Design the core of a rubber-tyred roller that carries and drives a concrete drum; with eight to a machine, 2,400 are needed a year. It is pressed on a shaft ground to 50.04 mm, with a 14 × 9 mm key, and sits face to face with a second one, each taking 85 mm of shaft. The rubber is moulded and bonded straight on to it, 200 mm across and 85 mm wide, and needs about 20 mm of thickness. Each roller carries up to 3.7 kN and 90 Nm, in both directions, in wet slurry.

With 2,400 a year, a pattern pays for itself, so the hub is sand cast in iron: a boss, a 12 mm web and a 10 mm rim. Turning it from solid would cut more than half of the metal away.

The rim is 160 mm across, which leaves 20 mm of rubber, and 80 mm wide, so the rubber stands 2.5 mm past each edge. The 85 mm boss stands out to the full width, and neighbouring hubs meet iron to iron.

The halves are alike and the mould parts at mid-width. Faces slope 2 degrees from there so the pattern draws, and 4 mm fillets join web to rim and boss. The boss is 82 mm across, which leaves 16 mm round the bore and about 12 mm over the keyway. The bore is turned to 50 mm for a 0.04 mm press fit, and the keyway is broached right through.

The part in FreeCAD (millimetres):

```python
"""Hub."""

from math import radians, tan

import FreeCAD as App
import Part
from FreeCAD import Vector

SHAFT_D = 50
SHAFT_BAR = 50.8
ROLLER_W = 85
HUB_D, HUB_RIM_W, HUB_RIM_T, HUB_BOSS_D, HUB_WEB = 160, 80, 10, 82, 12
DRAFT = 2
CAST_FILLET = 4
KEYS = {SHAFT_BAR: (14, 9, 5.5, 3.8), 50: (14, 9, 5.5, 3.8), 38: (10, 8, 5, 3.3), 28: (8, 7, 4, 3.3)}  # DIN 6885 by shaft: width, height, depth in shaft and hub; the 50.8 bar keeps the key of a 50 shaft, where the standard would give 16 x 10


def keyed_bore(d):
    """The hole in a hub for a shaft of this size."""
    width, _, _, depth = KEYS[d]
    keyway = Part.makeBox(d / 2 + depth, width, 2 * ROLLER_W, Vector(0, -width / 2, -ROLLER_W))
    return Part.makeCylinder(d / 2, 2 * ROLLER_W, Vector(0, 0, -ROLLER_W)).fuse(keyway)


def wheel_section(rim_r, rim_t, rim_w, boss_r, boss_z, web, crown=0):
    """Half section of a cast wheel, parted at z = 0: rim, web and boss, with draft."""
    slope = tan(radians(DRAFT))
    half = [
        (0, boss_z),
        (boss_r, boss_z),
        (boss_r + (boss_z - web / 2) * slope, web / 2),
        (rim_r - rim_t - (rim_w - web) / 2 * slope, web / 2),
        (rim_r - rim_t, rim_w / 2),
        (rim_r - crown, rim_w / 2),
    ]
    lower = [(r, -z) for r, z in half]
    points = [Vector(r, 0, z) for r, z in lower + [(rim_r, 0)] + half[::-1]]
    return Part.Face(Part.makePolygon(points + points[:1]))


HUB_CROWN = HUB_RIM_W / 2 * tan(radians(DRAFT))


def hub_casting():
    section = wheel_section(HUB_D / 2, HUB_RIM_T, HUB_RIM_W, HUB_BOSS_D / 2, ROLLER_W / 2, HUB_WEB, HUB_CROWN)
    casting = section.revolve(Vector(0, 0, 0), Vector(0, 0, 1), 360)
    # where the web meets the boss and the rim
    corners = [
        e for e in casting.Edges
        if isinstance(e.Curve, Part.Circle) and abs(abs(e.Curve.Center.z) - HUB_WEB / 2) < 0.01
    ]
    return casting.makeFillet(CAST_FILLET, corners)


hub = hub_casting().cut(keyed_bore(SHAFT_D))

result = hub
Part.show(result)
```
